Wanted: a cover for the pocket that holds a worm drive's backlash adjuster, which also carries the adjusting screw. Everything is set from above, after assembly.

Origin: the mesh screw's axis, at the flat seat the part lies on. An M4 set screw there presses a crank arm 2 mm below the seat and pushes back with up to 1.2 kN in a gale. The housing has M4 threads at (0, 9) and (0, −9).

These must be kept from rising: a bush, 12 mm wide and 8 along y, centred at (−20.9, 0); the crank's pin, along y at x = −7.5, 16 mm long; and two springs of 6 N at (−26.3, 7.6) and (−15.5, 7.6). Between them, at (−20.9, 7.6), a 1.5 mm key must reach a set screw.

Keep clear of a turning wheel of 32.6 mm radius about (−59.5, −22.1), and of a thrust washer that stands 1 mm above the seat and ends at y = −4. Greased; 30,000 a year.

The 1.2 kN under the mesh screw is the only real load, and the housing's two threads straddle it at 9 mm. Each screw therefore takes 0.6 kN, and the plate bends only over that short span. Sheet of 2.5 mm S355 serves, stamped in a progressive die and zinc plated.

Bare sheet would give the M4 thread under four turns. A collar drawn up round the hole adds turns without a nut. Its size is set by the steel that the hole can supply. At 6.5 mm outside and 1.5 mm high it couldn't be drawn: it would take 34 mm³, and a 3.7 mm hole for a rolled thread gives up only 27. The collar is therefore 5.5 mm outside and 1 mm high. That takes 13 mm³, so a 2.6 mm hole can be pierced first, and it makes 3.5 mm of thread, five turns.

The plate reaches left over the springs, most of the bush and the crank pin, so one flat part keeps all of them down. Beside the thrust washer its edge stops at y = −3.1, about 0.9 mm short. The corner toward the wheel is cut off, which leaves more than 3 mm to the rim.

A 3.5 mm hole between the springs lets the key through.

The model, in FreeCAD:

```python
"""Retaining plate. The origin is the wheel's axis at the seat; the mesh screw stands at (59.5, 22.1)."""

import math
import FreeCAD as App
import Part
from FreeCAD import Vector

WORM_MODULE = 1.25
WHEEL_TEETH = 50
WORM_PITCH_D = 14.5
LEAD_ANGLE = math.degrees(math.asin(WORM_MODULE / WORM_PITCH_D))
WORM_LEAD = round(math.pi * WORM_MODULE / math.cos(math.radians(LEAD_ANGLE)), 3)
WHEEL_PITCH_D = WHEEL_TEETH * WORM_LEAD / math.pi
WORM_X = round((WHEEL_PITCH_D + WORM_PITCH_D) / 2, 1)
WORM_HEEL = -17
THRUST_T = 1
END_PLAY = 0.06  # set by one turn of the wedge screw from tight; the housing shrinks 0.03 more than the worm at -25 C
BUSH_L = 8
FREE_BUSH_Y = -WORM_HEEL + END_PLAY + THRUST_T
WEDGE_HOLE_Y = 3.6
CRANK_PIVOT = (52, 21.3)
CRANK_Y = 22.1
CRANK_ARM = 7.5
MESH_SCREW, MESH_COLLAR_D, MESH_COLLAR = (CRANK_PIVOT[0] + CRANK_ARM, CRANK_Y), 5.5, 1  # the collar is drawn up from a pierced hole of 2.6
RETAINER_T, RETAINER_PITCH, RETAINER_CORNER, ACCESS_HOLE = 2.5, 18, 2, 3.5
RETAINER_SCREWS = [(MESH_SCREW[0], CRANK_Y + s * RETAINER_PITCH / 2) for s in (-1, 1)]  # either side of the mesh screw, which takes 1.2 kN in a gale
RETAINER_OUTLINE = [(28, 36), (28, 23), (32, 19), (47, 19), (54, 8), (65, 8), (65, 36)]


def rod(x, y, d, z0, z1):
    return Part.makeCylinder(d / 2, abs(z1 - z0), Vector(x, y, min(z0, z1)))


def rounded_plate(points, radius, thickness):
    corners = [Vector(x, y, 0) for x, y in points]
    outline = Part.makePolygon(corners + corners[:1])
    plate = Part.Face(outline).extrude(Vector(0, 0, thickness))
    upright = [e for e in plate.Edges if e.BoundBox.ZLength > thickness / 2]
    return plate.makeFillet(radius, upright)


WEDGE_Y = FREE_BUSH_Y + BUSH_L
WEDGE_SCREW = (WORM_X, WEDGE_Y + WEDGE_HOLE_Y)

p = rounded_plate(RETAINER_OUTLINE, RETAINER_CORNER, RETAINER_T)
p = p.fuse(rod(*MESH_SCREW, MESH_COLLAR_D, RETAINER_T, RETAINER_T + MESH_COLLAR)).removeSplitter()
for places, d in ((RETAINER_SCREWS, 4.5), ([MESH_SCREW], 4), ([WEDGE_SCREW], ACCESS_HOLE)):
    for x, y in places:
        p = p.cut(rod(x, y, d, -1, RETAINER_T + MESH_COLLAR + 1))

result = p
Part.show(result)
```
